A changeover shaft must stay at three positions, 90° apart, without power. This wheel on the shaft is held by two opposed sprung sliders, and also takes the solenoids' pull.

Depths count forward from the frame plate. The shaft is 11 mm in diameter with flats 9 across, which at the middle position lie parallel to the sliders' travel. The sliders' noses have 5 mm radius and lie at depth 0.1 to 10.1. At rest their centres are 19.1 mm from the axis.

Just behind, up to depth 5.6, turns a loose star with crests of 21.4 mm radius. It winds the sliders' springs and throws the shaft, so this wheel's crests must stay well below that.

Four 5 mm pins, 20 long, stand in the wheel at radius 10, at 45° to the sliders. Their rear ends engage the loose star. A solenoid pulls one front end with up to 445 N at depth 18.4.

Keep within radius 22 and depth 5.6 to 14.3. We make 5,000 a year.

Four round lobes give a valley every 90°, so both sliders drop into opposite valleys at each position. The crests reach 17.6 mm, 3.8 mm below the loose star's, which leaves the winding to that star. The valleys have 4 mm radius. A 5 mm nose therefore wedges between two lobes instead of resting on the bottom, and leaves no play between nose and wheel.

The wheel is 8 mm thick because the solenoid pulls a pin 8.7 mm from its middle. The pressure in the seat is 445 / (5 × 8) + 6 × 445 × 8.7 / (5 × 8²) = 84 MPa.

Only 1.9 mm of steel remains between a pin's seat and the bore. I therefore choose 42CrMo4, fine-blanked and hardened to 48 HRC, which also resists the sliders' wear. That wall is too thin to blank in 8 mm plate, so the pin seats are drilled after blanking and before hardening. They are then honed to 4.99 mm for a press fit.

The bore has flats 9.12 mm across, and its corners are rounded by 0.5 mm to avoid cracks.

CAD program (CadQuery, mm):

```python
"""Star wheel. Keyed to the shaft, which the detents hold at I, 0 or II by its shallow valleys.

Z = 0 is its rear face, at depth 5.7, and Z points forward; the sliders lie along X.
"""

from math import atan2, cos, degrees, hypot, radians, sin, sqrt
import cadquery as cq

SHAFT_DIA = 11
STAR_FLATS = 9
STAR_THICK = 8
STAR_LOBE = (8, 9.6)
VALLEY_R = 4
CRANK_R = 10
CRANK_SEAT = 4.99
CRANK_XY, STAR_PLAY = CRANK_R / sqrt(2), 0.12


def polar(radius, angle):
    return radius * cos(radians(angle)), radius * sin(radians(angle))


def flatted_bore(diameter, across, depth, corner):
    radius, y = diameter / 2, across / 2
    x = sqrt(radius**2 - y**2)
    return (
        cq.Workplane("XY")
        .moveTo(-x, -y)
        .lineTo(x, -y)
        .threePointArc((radius, 0), (x, y))
        .lineTo(-x, y)
        .threePointArc((-radius, 0), (-x, -y))
        .close()
        .extrude(depth)
        .edges("|Z")
        .fillet(corner)
    )


def star(lobe, thick):
    """Four round lobes, and valleys that are tangent to them."""
    across, reach = lobe[0] / sqrt(2), lobe[1] + VALLEY_R
    valley = across + sqrt(reach**2 - across**2)
    tangent = (valley + (across - valley) * VALLEY_R / reach, across * VALLEY_R / reach)
    radius, angle = hypot(*tangent), degrees(atan2(tangent[1], tangent[0]))
    lobes = cq.Workplane("XY").moveTo(*polar(radius, -angle))
    for turn in range(0, 360, 90):
        lobes = lobes.threePointArc(polar(valley - VALLEY_R, turn), polar(radius, turn + angle))
        lobes = lobes.threePointArc(polar(sum(lobe), turn + 45), polar(radius, turn + 90 - angle))
    return lobes.close().extrude(thick)


crank_pins = (
    cq.Workplane("XY")
    .rarray(2 * CRANK_XY, 2 * CRANK_XY, 2, 2)
    .circle(CRANK_SEAT / 2)
    .extrude(STAR_THICK)
)

result = (
    star(STAR_LOBE, STAR_THICK)
    .cut(flatted_bore(SHAFT_DIA + STAR_PLAY, STAR_FLATS + STAR_PLAY, STAR_THICK, 0.5))
    .cut(crank_pins)
)
```
